Design the lid of a quadcopter's plug-in battery case. The tray below is ABS with 1.0 mm walls; at the seam it measures 68 x 26.4 mm with 2 mm corners. Take heights from that seam.

Inside lies a lithium pouch cell, 50 x 22 mm, centred 40.1 mm behind the front face, its top 0.95 below the seam, with a thermistor 0.5 mm thick taped onto it. The cell needs at least 1.4 mm above it to swell. Ahead of it a protection board, 12 x 23.6 mm, rests on ledges, centred 7.3 mm behind the front face with its top 3.5 below the seam. Nothing else holds the board down.

The bay's hooks pass 2.2 mm above the seam. Owners must not be able to open the case, and it has to stay shut when the aircraft falls 1 m. Volume: 200,000 a year.

A permanent joint to an ABS tray points to an ABS lid, welded ultrasonically; screws would add height and let owners in. A flat rim would not weld reliably, so a ridge 0.3 mm high and 0.6 mm wide at its foot runs along the middle of the rim for the weld to melt. It is left out where the tray's rim is open: at the front for the power plug and on the left for the charging socket.

Spread over the 1.0 mm rim, the ridge makes a film 0.1 mm thick. On a rim at the seam, that film would lift the lid to the hooks and leave the pegs 0.06 mm short of the board. So the rim is 0.1 mm above the seam, and the welder is set to stop when the lid's top is 2.1 mm above it.

The hooks leave 2.2 mm, so the welded lid is 2.1 mm high. With a 1.1 mm top, its inside is 1.95 mm over the cell and 1.45 mm over the thermistor, which just covers the swelling. The upper edge is rounded 0.6 mm to slip under the hooks.

Four lips, each 10 mm long, reach 0.9 mm into the tray with 0.1 mm of play and line up the long walls for the weld; lengthwise, the welding fixture has to place the lid. They stand 0.2 mm clear of the cell's sides.

Four pegs, 1.4 mm at the tip, reach down to the protection board. They are 0.04 mm longer than the gap, so closing the weld presses the board onto its ledges with no screws. The lid draws straight up and down from a simple two-part mould.

The model, in FreeCAD:

```python
"""Battery lid, placed as in the aircraft: z up, front toward +x. The seam is at z = 23.2, the front face at x = 23."""

import math
import FreeCAD as App
import Part
from FreeCAD import Vector

SIDES = (1, -1)
WALL = 1.1  # the lid's top
THIN = 1.0  # side walls of lid and tray
DRAFT = 1.0
PLAY = 0.1
TAIL_Z = 25.5
FLOOR_Z = 12
BOARD_T = 0.8
PACK_BOARD_X = 15.7
PACK_BOARD_Z = 18.9
BATTERY_X, BATTERY_W, BATTERY_Z, BATTERY_SEAM = (-45, 23), 26.4, (FLOOR_Z + WALL + 0.05, TAIL_Z - 0.2), 23.2
BATTERY_LEAN = 9
CELL_SIZE, CELL_X = (50, 22, 8), -17.1  # taped to the tray's floor, with 1.45 of room to swell under the lid
BOARD_PEGS = (5, 6.6)
RIM_Z = BATTERY_SEAM + 0.1  # leaves room for the melted ridge
RIDGE_H, RIDGE_W = 0.3, (0.05, 0.6)  # height, widths at tip and foot
RIDGE_GAPS = ((21, 24, -3.8, 3.8), (11.4, 20, 11, 15))  # x and y where the tray's rim is open, for the power plug and the charging socket


def tan(angle):
    return math.tan(math.radians(angle))


def rounded(length, width, radius, z, at=(0, 0)):
    x, y = length / 2 - radius, width / 2 - radius
    corners = [(x, y), (-x, y), (-x, -y), (x, -y)]
    arcs = [
        Part.makeCircle(radius, Vector(at[0] + cx, at[1] + cy, z), Vector(0, 0, 1), 90 * i, 90 * (i + 1))
        for i, (cx, cy) in enumerate(corners)
    ]
    edges = []
    for arc, following in zip(arcs, arcs[1:] + arcs[:1]):
        edges += [arc, Part.LineSegment(arc.Vertexes[-1].Point, following.Vertexes[0].Point).toShape()]
    return Part.Wire(edges)


def block(x0, x1, y0, y1, z0, z1):
    """An upright box between two corners, with y0 and y1 in either order."""
    return Part.makeBox(x1 - x0, abs(y1 - y0), z1 - z0, Vector(x0, min(y0, y1), z0))


def peg(at, d, z0, z1, draft):
    """A round peg of diameter d at z0 that narrows toward z1 by the draft."""
    return Part.makeCone(d / 2, d / 2 - (z1 - z0) * tan(draft), z1 - z0, Vector(*at, z0))


def battery_outline(by, z):
    lean = max(BATTERY_SEAM - z, 0) * tan(BATTERY_LEAN)
    by += abs(z - BATTERY_SEAM) * tan(DRAFT)
    return rounded(BATTERY_X[1] - BATTERY_X[0] - lean - 2 * by, BATTERY_W - 2 * by, 2 - by, z, ((sum(BATTERY_X) + lean) / 2, 0))


top = BATTERY_Z[1]

# The ridge that the weld melts, along the middle of the rim
outer, inner = [
    Part.makeLoft([battery_outline((THIN + way * w) / 2, z) for w, z in zip(RIDGE_W, (RIM_Z - RIDGE_H, RIM_Z))], True, True)
    for way in (-1, 1)
]
ridge = outer.cut(inner)
for gap in RIDGE_GAPS:
    ridge = ridge.cut(block(*gap, BATTERY_SEAM - 1, BATTERY_SEAM + 1))

part = Part.makeLoft([battery_outline(0, RIM_Z), battery_outline(0, top)], True, True)
part = part.makeFillet(0.6, [e for e in part.Edges if e.CenterOfMass.z > top - 0.01])
part = part.cut(Part.makeLoft([battery_outline(THIN, RIM_Z), battery_outline(THIN, top - WALL)], True, True))

# Lips inside the tray's rim, and four pegs that the weld presses onto the protection board
added = [ridge]
for side in SIDES:
    for x in (CELL_X - 16, CELL_X + 16):
        added.append(block(x - 5, x + 5, side * (CELL_SIZE[1] / 2 + 0.2), side * (BATTERY_W / 2 - THIN + 0.3), RIM_Z, top - 0.5))
        added.append(block(x - 5, x + 5, side * (CELL_SIZE[1] / 2 + 0.2), side * (BATTERY_W / 2 - THIN - PLAY), BATTERY_SEAM - 0.9, RIM_Z))
    for end in SIDES:
        added.append(peg((PACK_BOARD_X + end * BOARD_PEGS[0], side * BOARD_PEGS[1]), 1.4, PACK_BOARD_Z + BOARD_T - 0.04, top - 0.5, -DRAFT))

result = part.multiFuse(added).removeSplitter()
Part.show(result)
```
